Each side of a folding bookshelf is a ladder frame that swings 90 degrees on a fixed back post. This part is the frame's rear upright, on the left. Heights are from the floor.

Requirements:
- Line up with the back post: 965 mm high, 18 mm thick, top rounded to R12.
- Take two hinges on the inner face. Their axis is 0.2 mm behind this part's rear edge. Their 3.5 x 16 screws pass through 1.2 mm leaves, 11.5 mm in front of the axis, at 99, 123, 745 and 769.
- Take four rails, 18 mm thick, whose ends meet the front edge 40 mm ahead of the rear edge. Their centres are at 161, 484, 807 and 945. Two 8 x 30 dowels a joint, 8 mm above and below centre, go half into each part.
- Hold the rest of the case, about 10 kg, when it is lifted by this frame.
- Serve in heated rooms, dry or damp. 20,000 a year.

Two sets of holes make this part: dowel holes in the front edge and screw pilots in the inner face. The dowels go in 15 mm, so their 8 mm holes are 16 mm deep, with room for glue at the bottom. They sit in the middle of the 18 mm thickness, with 5 mm of wood on each side.

The hinge screws reach 14.8 mm into the wood. Their 2.5 mm pilots are 15.5 mm deep and stop 2.5 mm short of the outer face. Each pilot has a 5 mm countersunk mouth, so that no raised fibres hold the leaf off the wood. The pilots are 11.3 mm from the rear edge, which is the edge to measure them from, since it sets the seam.

Painted ash suits a post that lives on small screws. It is sawn from planed strip, routed from both faces and bored. The top is crowned to R12 like the post behind, its corners are rounded to 3 mm, and the long edges are eased by 1.5 mm.

CAD program (FreeCAD, mm):

```python
"""Left hinge stile."""

import math

import FreeCAD as App
import Part
from FreeCAD import Vector

HEIGHT = 965
THICK = 18  # all timber
STILE_W, RAIL_H = 40, 37
EASE, CORNER_R, CROWN_R = 1.5, 3, 12
SEAM = 0.4  # between hinge stile and rear stile: room for paint and swelling
FIRST_TIER, TIER_PITCH = 158, 323
SIDE_RAIL_RISE = 3
TOP_RAIL_DROP = 1.5
SHELF_Z = [FIRST_TIER + i * TIER_PITCH for i in range(3)]
SIDE_RAIL_Z = [z + SIDE_RAIL_RISE for z in SHELF_Z]
TOP_RAIL_Z = HEIGHT - TOP_RAIL_DROP - RAIL_H / 2
DOWEL_D = 8
DOWEL_DEPTH = 16
DOWEL_PAIR = (-8, 8)  # from the middle of a side rail
SIDE_DOWEL_Z = [z + dz for z in SIDE_RAIL_Z + [TOP_RAIL_Z] for dz in DOWEL_PAIR]
PILOT_D, PILOT_DEPTH, PILOT_MOUTH_D = 2.5, 15.5, 5
HINGE_HOLE_X = 11.5
HINGE_HOLE_Z = (-12, 12)
HINGE_DROP = 47
HINGE_PILOT_X = HINGE_HOLE_X - SEAM / 2  # from the edges at the seam
HINGE_Z = [z - HINGE_DROP for z in SHELF_Z[::2]]
HINGE_SCREW_Z = [z + dz for z in HINGE_Z for dz in HINGE_HOLE_Z]


def crowned(height):
    """Section of a strip standing on edge, with its top crowned."""
    half = THICK / 2
    shoulder = height - CROWN_R + math.sqrt(CROWN_R**2 - half**2)
    foot_front, foot_back = Vector(0, -half, 0), Vector(0, half, 0)
    top_front, top_back = Vector(0, -half, shoulder), Vector(0, half, shoulder)
    sides = Part.makePolygon([top_front, foot_front, foot_back, top_back])
    crown = Part.Arc(top_back, Vector(0, 0, height), top_front).toShape()
    return Part.Face(Part.Wire(sides.Edges + [crown]))


def stile_blank():
    """A stile with a crowned top; origin at the front of the foot."""
    outline = Part.makeBox(STILE_W, 2 * THICK, HEIGHT, Vector(0, -THICK, 0))
    top_ends = [
        e
        for e in outline.Edges
        if abs(e.tangentAt(e.FirstParameter).y) > 0.9 and e.CenterOfMass.z > HEIGHT / 2
    ]
    outline = outline.makeFillet(CORNER_R, top_ends)

    blank = Part.makeBox(STILE_W, THICK, HEIGHT, Vector(0, -THICK / 2, 0))
    uprights = [e for e in blank.Edges if abs(e.tangentAt(e.FirstParameter).z) > 0.9]
    blank = blank.makeFillet(EASE, uprights)
    return blank.common(outline).common(crowned(HEIGHT).extrude(Vector(STILE_W, 0, 0)))


holes = []
for z in HINGE_SCREW_Z:
    mouth = Vector(STILE_W - HINGE_PILOT_X, -THICK / 2, z)
    holes.append(Part.makeCylinder(PILOT_D / 2, PILOT_DEPTH, mouth, Vector(0, 1, 0)))
    # 90 degree countersink
    holes.append(
        Part.makeCone(PILOT_MOUTH_D / 2, 0, PILOT_MOUTH_D / 2, mouth, Vector(0, 1, 0))
    )

# Dowel holes down one edge of a side frame's stile
for z in SIDE_DOWEL_Z:
    holes.append(
        Part.makeCylinder(DOWEL_D / 2, DOWEL_DEPTH, Vector(0, 0, z), Vector(1, 0, 0))
    )

stile = stile_blank().cut(holes).removeSplitter()

result = stile
Part.show(result)
```
